The lower block of a jumping robot is resin, and two torsion springs on each side react against it through their wire tips. This piece takes the tips' force and passes it to the block.

Sizes are from the block's middle plane and the level of its axles:

- Two tips of 0.8 mm wire point outward through the side of the block, 2.57 mm either side of the middle. Their undersides are 2.89 mm below the axles.
- Each presses down with up to 14 N and slides a little as its spring works.
- The block's cheeks begin 6.9 mm from the middle. Each has a recess 0.45 mm deep, out to 9.4 mm, from a ledge 1.5 mm below the axles to 2.7 mm above them.
- Between the cheeks the side is open.
- It must go on from the side, over tips already in place.

Ten a year, for dry indoor use.

A thin wire end under constant load would sink into resin, so the tips need a hard sill, and the cheeks need the load spread over ledges. A flat plate does both. It is laser cut from 0.5 mm hard spring strip, then tumbled so that the wires slide on a smooth edge.

The tips pass through a window 6.4 by 2.4 mm, whose lower edge is the sill, 2.89 mm below the axles. The window is taller than the wire, so the plate slips on over both tips. Below it is a 1 mm web. Each tip lies only 0.6 mm from the window's end, so the web sees at most 14 × 0.63 = 8.8 N mm, or some 105 MPa. The plate's own bending between the cheeks adds about 35 MPa. That is little for hard strip.

Ears reach 9.3 mm from the middle and stand on the ledges. Each passes 14 N to about 2.4 × 0.45 mm of resin, or 13 MPa. They are glued into the recesses, so that the sliding tips cannot work the plate out sideways. Between the cheeks the plate narrows to 13.4 mm, and its lower corners are rounded by 1 mm.

The model, in CadQuery:

```python
"""Spring seat. About the level of the axles; it bridges the lower block's cheeks."""

from math import cos, radians, sin
import cadquery as cq

LINK_ANGLE = 28.5  # from level, as it stands
GLUE = 0.1  # between the cheeks, the plate keeps twice this from each of them, as room for glue
SPRING_WIRE = 0.8
COIL_R = 3.7
COIL_TURNS = 2
SHORT_LEG, SHORT_LEG_RISE, TIP_R, TIP_L = 1.6, 25, 2, 1.6  # the short leg rises from the coil and ends level, so that it presses square on its seat
SEAT_T, SEAT_WINDOW_H, SEAT_WEB = 0.5, 2.4, 1  # a steel plate, sunk in each side of the lower block, carries two tips on the sill of its window
SEAT_SPAN, SEAT_EARS = 18.6, (-1.5, 2.5)  # its ears stand on ledges in both cheeks; their lower and upper edge
TIP_WAY = 6.4
KINK = 18
COIL_SWEEP = 360 * COIL_TURNS + 180 + SHORT_LEG_RISE - LINK_ANGLE - KINK
POCKET_W = 13.8


def polar(r, angle):
    return cq.Vector(r * cos(radians(angle)), r * sin(radians(angle)), 0)


COIL_START = KINK + 90 + COIL_SWEEP
TIP_CENTRE = polar(COIL_R + TIP_R, COIL_START) + polar(SHORT_LEG, COIL_START + 90)
SHORT_LEG_TIP = TIP_CENTRE + polar(TIP_R, 90 - LINK_ANGLE) + polar(TIP_L, -LINK_ANGLE)
SEAT_Z = SPRING_WIRE / 2 - SHORT_LEG_TIP.dot(polar(1, 90 - LINK_ANGLE))

ledge, top = SEAT_EARS
edge = [(POCKET_W / 2 - 2 * GLUE, -SEAT_Z - SEAT_WEB), (POCKET_W / 2 - 2 * GLUE, ledge), (SEAT_SPAN / 2, ledge), (SEAT_SPAN / 2, top)]
window = (
    cq.Workplane("XY", origin=(0, SEAT_WINDOW_H / 2 - SEAT_Z, 0))
    .rect(TIP_WAY, SEAT_WINDOW_H)
    .extrude(SEAT_T)
    .edges("|Z")
    .fillet(SPRING_WIRE / 2)
)
seat = (
    cq.Workplane("XY")
    .polyline(edge + [(-x, y) for x, y in reversed(edge)])
    .close()
    .extrude(SEAT_T)
    .edges("|Z")
    .edges("<Y")
    .fillet(1)
    .cut(window)
)

result = seat
```
